Please design the screw that drives a recliner's carriage. Measure from the rear face of its thrust bearing.
- Bearing: 12 mm bore, 0 to 12 mm, then a 1 mm shim. It takes 3,000 N both ways. Behind it are 5.5 mm of room for whatever holds it.
- Worm wheel: plastic hub from 13 to 39 mm, bringing 3.9 N m.
- Plain bush: 16.25 mm bore, 42 to 52 mm.
- Nut: Tr16 x 4, single start, 45 mm long. It works anywhere from 90 to 462 mm; at the normal end of stroke its rear face is at 411 mm.
- End journal: 10.25 mm bore, blind, 477.5 to 486 mm.

It turns at up to 150 rpm, greased, 2 minutes in 20. The yearly need is 100,000.

Pushing at full reach decides the strength: 359 mm stands free between bush and nut. With the 11.5 mm thread root, buckling starts at π² x 210,000 x 858 / 359² = 13.8 kN, over four times the load. C45 steel turns well and needs no hardening against a plastic nut.

The screw is turned from 16 mm bar, 484.5 mm long. The 12 mm seat starts 0.5 mm inside the bearing's rear face, so that a washer clamps the ring and not the shaft. An M6 thread in the end takes the retaining screw; under pull it carries 3,000 / 20 = 150 MPa.

Two flats, 12.5 mm apart, drive the wheel and end in shoulders at 39 mm that set its place. The bush runs on plain 16 mm shaft. An 8 mm relief of 11.3 mm diameter gives the threading tool a clear start at 88 mm. The far end steps down to a 10 mm tail, which the journal keeps from whipping.

The part in CadQuery (millimetres):

```python
"""Lead screw, along z from its rear end, which lies 0.5 mm ahead of the bearing's rear face.

The x places below (BEARING_X, FLATS_TO, THREAD_FROM and so on) count from 20 mm behind that face.
"""

import math
import cadquery as cq

CLOSED, STROKE = 157, 307
OVERRUN = 5.5  # from the stroke's far end to the end cap: room for the motor to coast
BOX_FRONT = 110
SLIDER_L = 66
CAP_FROM = CLOSED + STROKE + SLIDER_L / 2 + OVERRUN
CAP_SKIRT = 1.5
RAIL_TO = CAP_FROM + CAP_SKIRT
SCREW_D, SCREW_ROOT, LEAD, FLANK = 16, 11.5, 4, 30
SCREW_GAP = 1.4
BEARING_D = 12
BEARING_W = 12
BEARING_X = 20
SHIM_T = 1
SCREW_FROM = BEARING_X + 0.5
SHOULDER_X = BEARING_X + BEARING_W + SHIM_T
FLATS = 12.5
FLATS_TO = 59
RELIEF_D, THREAD_FROM, THREAD_TO = 11.3, BOX_FRONT - 2, 484  # the nut runs on until the slider meets the gearbox
RELIEF_FROM = THREAD_FROM - 2 * LEAD
TAIL_D, SCREW_TO, CENTRE_D = 10, RAIL_TO + 1, 3.5
END_THREAD, END_PILOT, END_TAPPED, END_DRILLED = 6, 5, 16, 20


def slope(length, angle):
    return length * math.tan(math.radians(angle))


def turned(profile):
    """A solid of revolution about z from (radius, z) corners."""
    return cq.Workplane("XZ").polyline(profile).close().revolve(360, (0, 0), (0, 1))


def thread_groove(floor_r, mouth_r, floor_w, angle, lead):
    """One right-hand turn of a trapezoidal groove, from z = 0 on +x."""
    mouth_w = floor_w + 2 * slope(abs(mouth_r - floor_r), angle / 2)
    path = cq.Wire.makeHelix(lead, lead, floor_r)
    return (
        cq.Workplane("XZ")
        .polyline([(floor_r, -floor_w / 2), (mouth_r, -mouth_w / 2), (mouth_r, mouth_w / 2), (floor_r, floor_w / 2)])
        .close()
        .sweep(path, isFrenet=True)
    )


def screw_z(x):
    return x - SCREW_FROM


r, relief, tail, seat = SCREW_D / 2, RELIEF_D / 2, TAIL_D / 2, BEARING_D / 2
shoulder, start, end, tip = screw_z(SHOULDER_X), screw_z(THREAD_FROM), screw_z(THREAD_TO), screw_z(SCREW_TO)
groove = thread_groove(SCREW_ROOT / 2, r + 0.3, SCREW_GAP, FLANK, LEAD)

screw = turned([
    (0, END_DRILLED + slope(END_PILOT / 2, 20)), (END_PILOT / 2, END_DRILLED), (END_PILOT / 2, END_TAPPED), (END_THREAD / 2, END_TAPPED), (END_THREAD / 2, 0),
    (seat - 0.5, 0), (seat, 0.5), (seat, shoulder), (r - 0.3, shoulder), (r, shoulder + 0.3),
    (r, screw_z(RELIEF_FROM)), (relief, screw_z(RELIEF_FROM)), (relief, start), (r, start), (r, end - (r - tail)),
    (tail, end), (tail, tip - 0.5), (tail - 0.5, tip), (CENTRE_D / 2, tip), (0, tip - slope(CENTRE_D / 2, 60)),
]).rotate((0, 0, 0), (0, 0, 1), 40)

# flats for the wheel, which seats on their shoulders
flats = (
    cq.Workplane("YZ")
    .pushPoints([(way * (FLATS / 2 + SCREW_D) / 2, screw_z(FLATS_TO) / 2) for way in (1, -1)])
    .rect(SCREW_D - FLATS / 2, screw_z(FLATS_TO))
    .extrude(r, both=True)
)
screw = screw.cut(flats)

turns = [
    groove.val().moved(cq.Location((0, 0, start + k * LEAD)))
    for k in range(-1, (THREAD_TO - THREAD_FROM) // LEAD + 1)
]
screw = screw.cut(cq.Workplane("XY").newObject(turns))

result = screw
```
